The gear case of a pipe-turning drive is open at the bottom. It needs a floor that keeps grinding dust out and grease in, and that comes off for cleaning.

Heights are from the wheel's axis, depths back from its mid-plane.

- Opening: between two 8 mm side plates, 144 mm apart inside, whose lower edges are 128 mm below the axis.
- It runs from a thin front wall at 72 to 74 mm depth to the rear plate at 128 mm. The rear plate carries on down past the opening.
- The side plates have M4 threads in their lower edges, 76 mm either side of the axis, at 84 and 116 mm depth.
- The lowest gear teeth turn 117 mm below the axis.
- As the carrier slides along its beam, the case passes over a fixed pin head whose top is 137.5 mm below the axis. Floor and screw heads must clear it.
- It carries only grease and dirt.
- 300 a year.

Only 9.5 mm lies between the case's lower edge and the pin head it passes over, and screw heads have to fit in there too. So the floor is a flat sheet with no folded rim. At 2 mm thick it leaves 7.5 mm for the heads.

It carries almost nothing, so mild steel will do, laser cut with its holes and painted.

The sheet is 164 x 56 mm. It covers the edges of both side plates and the front wall, and butts against the face of the rear plate, so it drops straight down once the screws are out. The gear teeth turn 11 mm above it.

Stopping even 1 mm short of the rear plate would leave a slit into the case, 144 mm long between the side plates, which lets grinding dust in and grease out. So the floor is pushed back against the plate before its screws are tightened, and a smear of grease along that edge fills the hairline that remains.

Four slots, 4.5 mm wide and 6 mm long, match the M4 threads, 152 mm apart across the case and 32 mm apart in depth. They run in depth and let the floor slide 1 mm either way, to meet the rear plate wherever welding has left it. The side plates' edges close them from above.

The part in CadQuery (millimetres):

```python
"""Gear pan. z = 0 is its upper face, 128 below the wheel's axis; y is the depth back from the wheel's mid-plane."""

import cadquery as cq

PLATE = 6
CLEARANCE = {3: 3.4, 4: 4.5, 5: 5.5, 6: 6.6, 8: 9, 10: 11}  # ISO 273 holes for screws
BEAM_GAP = 106
BEAM_SIDE = BEAM_GAP / 2 + PLATE
RAIL = 10
CARRIER_L = 160
CASE_T = 8
CASE_X, CASE_Y = CARRIER_L / 2 - CASE_T, 128  # inner faces of the gear case's ends and outer plate
GUARD_T = 2
LIP_Y = BEAM_SIDE + RAIL + 2
PAN_W = CASE_Y - LIP_Y - 1  # back to the outer plate, so no slit is left
PAN_SCREW = 4
PAN_SLOT = 6  # length of its screw slots, which let it be pushed against the outer plate
PAN_SCREWS = (84, 116)
PAN_HOLES = [(s * (CASE_X + CASE_T / 2), y) for s in (-1, 1) for y in PAN_SCREWS]

pan = (
    cq.Workplane("XY")
    .center(0, LIP_Y + 1 + PAN_W / 2)
    .rect(CARRIER_L + 2 * GUARD_T, PAN_W)
    .extrude(-GUARD_T)
    .edges("|Z")
    .fillet(GUARD_T)
    .faces(">Z")
    .workplane(origin=(0, 0, 0))
    .pushPoints(PAN_HOLES)
    .slot2D(PAN_SLOT, CLEARANCE[PAN_SCREW], 90)
    .cutThruAll()
)

result = pan
```
